Close the rear end of an air cylinder of 50 mm bore. Measure from the step in the barrel, where the bore opens into a 52 H8 seat.

Outward: a 2 mm retaining ring has its inner face at 4.7 mm, and the machine's mounting face is at 9 mm. While it is being fitted, the ring leaves 37.9 mm free in the middle. A 49 × 1.5 O-ring seals the seat.

Inward: the piston's rubber buffer, 24.4 to 32.6 mm in diameter, must stop at 2.9 mm. The piston nut (18.5 mm over corners) and rod thread then reach 3.9 mm outward of the step, and 1 mm further with the buffer flat. Air enters by a 4 mm hole in the bore wall, centred 3 mm inward.

Proof pressure is 15 bar, stops are 0.5 J, and it works at −20 to +80 °C. We need 2,000 a year.

At 15 bar the cap pushes on its ring with 3.2 kN (1.5 MPa × 2,124 mm²). Aluminium 6061-T6 carries that easily, and every working face is round, so it is turned from bar and anodised.

The flange is 51.94 mm across and 4.5 mm thick, which leaves 0.2 mm for the ring to spring home. Its groove is 1.2 mm deep, squeezing the 1.5 mm cord by a fifth.

The nose reaches 2.9 mm inward to meet the buffer. At 46 mm diameter it leaves a 2 mm ring gap, so air from the side hole can spread.

A pocket of 22 mm, 8.4 mm deep, takes the nut and thread and keeps 0.6 mm free with the buffer flat. It goes deeper than the flange, so a 37 mm boss backs it. The boss passes inside the closed ring and ends 1 mm short of the mounting face. The pocket's floor is 2.5 mm thick and sees about 22 MPa (0.75 × 1.5 × 11² ÷ 2.5²).

The part in build123d (millimetres):

```python
"""Rear cap 50."""

from math import cos, radians, sin, sqrt
from build123d import *

CAP_PLAY = 0.06  # a cap in its seat
EDGE = 0.3  # chamfer on ends and mouths
GLAND_DEPTH = 1.2
GLAND_WIDTH = 2
FLANGE = 4.5  # between the barrel's step and the retaining ring
AIR_GAP = 2  # round the nose, where the port drilling opens
RING_PLAY = 0.2  # end play of a cap, so that its ring always springs home
RING_GROOVE_BAND = 0.14  # H13 on the groove's width, which is drawn at the middle of it
BOSS_ROOT = 0.5
REAR_BOSS_SUNK = 1  # inside the barrel's rear face
LEDGE_THICKNESS, LEDGE_GAP = 1, 1  # below the mouth; it backs two thirds of the rod seal
SEAL_WIDTH, SEAL_DEPTH = 3.6, 3  # groove of the rod seal
BUSH_WALL, BUSH_LENGTH, BUSH_STOP = 1, 8, 0.8  # a wrapped bush, and the shoulder that it is pressed to
DISC_LENGTH, MAGNET_ROOM, HEAD_LENGTH = 6.5, 4.2, 6.5
PISTON_LENGTH = DISC_LENGTH + MAGNET_ROOM + HEAD_LENGTH
PISTON_GAP = 0.3  # to the bore
BAND_WALL = 1.5
MAGNET_PLAY = 0.3
BUFFER_RECESS, BUFFER_PROUD = 1.6, 1
BEAD_DEPTH = 0.5
SPIGOT_PROUD = 1
ROD_LEAD = 0.5  # radial lead-in for the rod seal, below the neck


class Series:
    """The sizes that follow from a cylinder's own."""

    def __init__(self):
        self.lobe_circle = self.hole_pitch / sqrt(2)
        self.port_heights = (self.port_inset, self.length - self.port_inset)
        self.seat_depth = self.ring_margin + self.ring_thickness + RING_PLAY + FLANGE
        self.ring_groove_width = self.ring_least_width + RING_GROOVE_BAND / 2
        self.flange = self.seat - CAP_PLAY
        self.cap_gland = self.seat - 2 * GLAND_DEPTH
        self.nose = self.bore - 2 * AIR_GAP
        self.boss_top = self.seat_depth + self.boss_proud
        self.rear_boss_top = self.seat_depth - REAR_BOSS_SUNK
        self.bush_seat = self.rod + 2 * BUSH_WALL
        self.bush_depth = BUSH_LENGTH - self.bush_proud
        self.seal_floor = self.mouth_depth + LEDGE_THICKNESS + SEAL_WIDTH
        self.front_cap_length = self.seal_floor + BUSH_STOP + self.bush_depth
        self.ledge = self.rod + 2 * LEDGE_GAP
        self.rod_lead = max(self.rod - 2 * ROD_LEAD, self.neck)
        self.rod_seal_groove = self.rod + 2 * SEAL_DEPTH
        self.piston = self.bore - 2 * PISTON_GAP
        self.band_groove = self.bore - 2 * BAND_WALL
        self.hub = self.magnet_bore - MAGNET_PLAY
        self.bead = self.buffer + 2 * BEAD_DEPTH
        self.spigot_gland = self.spigot + 2 * GLAND_DEPTH
        self.spigot_length = PISTON_LENGTH - 2 * BUFFER_RECESS + self.nut_height + SPIGOT_PROUD
        # Heights above the rear face, with the rod retracted
        self.front_seat_z = self.length - self.seat_depth
        self.front_nose = self.front_cap_length - self.boss_top
        self.piston_z = self.front_seat_z - self.front_nose - self.stroke - BUFFER_PROUD - PISTON_LENGTH
        self.shoulder_z = self.piston_z + PISTON_LENGTH - BUFFER_RECESS
        self.rod_end_z = self.length + self.rod_proud
        self.rod_length = self.rod_end_z - self.shoulder_z
        self.rear_nose = self.piston_z - BUFFER_PROUD - self.seat_depth

    def at(self, z, turned=False):
        """A place on the cylinder's axis, upright or turned over."""
        return Location((*self.centre, z), (180 * turned, 0, 0))

    def at_lobe(self, angle, z):
        return self.at(z) * Location((self.lobe_circle * cos(radians(angle)), self.lobe_circle * sin(radians(angle)), 0))

    def in_channel(self, z):
        """A place on the floor of the channel that carries the switches."""
        return self.at(z) * Location((0, -self.channel_floor, 0))


class Plain(Series):
    """Bore 50, stroke 40, female rod end."""

    centre = (0, 0)
    bore, stroke, length, tube = 50, 40, 84, 65
    hole_pitch, lobe_radius = 50, 7
    hole, counterbore, counterbore_chamfer = 6.6, 10.5, 0.3  # for ISO 4762 M6
    counterbore_depth = 7
    void, void_x, void_y = 6, 29.5, 10.8
    channel_floor = 28.6
    port_face, port_inset, spot_face = 40, 12, 20
    port_name, port_thread, port_pitch, port_core, port_sink = "G1/4", 13.157, 1.337, 11.8, 13.4  # ISO 228
    passage = 4
    seat, ring_groove, ring_least_width, ring_thickness = 52, 55, 2.15, 2  # DIN 472, 52 x 2
    ring_margin, ring_back, ring_lug = 2.3, 4.7, 6.7  # the margin is under the standard's, and bears four times the proof load
    boss, boss_proud, boss_chamfer, mouth = 37, 1.5, 0.8, 19.5  # the ring, closed to go in, leaves 37.9 free
    mouth_depth = 2  # the wiper lies in this recess, and stays below the rod's lead-in when air presses the rod home
    bush_proud = 1  # the rod bush stands out of the cap's nose, inside the buffer
    rod, rod_proud, neck, neck_length, flats = 16, 6.5, 14, 4.5, 13
    rod_thread, rod_pitch, rod_core, rod_sink = 8, 1.25, 6.8, 9  # M8
    rod_thread_depth, rod_drill_depth = 12, 16
    spigot, nut_flats, nut_height, nut_pocket = 10, 16, 8.4, 22  # ISO 4032 M10 x 1
    piston_seal_groove, magnet_bore, magnet_grams = 41, 38, 10
    buffer, buffer_hole = 34, 23
    payload, impact = 70, 0.5  # kg, 60% of the push at 6 bar; J allowed at the end of a stroke, a quarter of what a buffer stores
    switch_heights = (0.8, 55)
    lead_ways = ([(19, 26.5, 48)], [(14.5, 22.5, 42)])  # points of each lead: outward, upward, degrees from upright


A = Plain()
CAP_LAND = (FLANGE - GLAND_WIDTH) / 2


def boss(diameter, z0, z1, mode=Mode.ADD):
    with Locations((0, 0, (z0 + z1) / 2)):
        Cylinder(diameter / 2, abs(z1 - z0), mode=mode)


def recess(diameter, z0, z1):
    boss(diameter, z0, z1, Mode.SUBTRACT)


def rims(part, diameter, *heights):
    """The round edges of one diameter at these heights."""
    circles = part.edges().filter_by(GeomType.CIRCLE)
    return [e for e in circles if abs(2 * e.radius - diameter) < 1e-4 and any(abs(e.arc_center.Z - z) < 1e-4 for z in heights)]


def cap_blank(c, nose_length, top):
    """Flange, O-ring groove, nose and boss. The face that meets the barrel's step is z = 0, and the nose points down."""
    with BuildPart() as part:
        boss(c.flange, 0, FLANGE)
        recess(c.flange, CAP_LAND, CAP_LAND + GLAND_WIDTH)
        boss(c.cap_gland, 0, FLANGE)
        boss(c.nose, -nose_length, 0)
        chamfer(rims(part, c.flange, 0, FLANGE) + rims(part, c.nose, -nose_length), EDGE)
        boss(c.boss, FLANGE, top)
        chamfer(rims(part, c.boss, top), c.boss_chamfer)
        fillet(rims(part, c.boss, FLANGE), BOSS_ROOT)
    return part.part


c = A

with BuildPart() as part:
    add(cap_blank(c, c.rear_nose, c.rear_boss_top))
    recess(c.nut_pocket, -c.rear_nose, c.nut_height - c.rear_nose)
    chamfer(rims(part, c.nut_pocket, -c.rear_nose), EDGE)

result = part.part
```
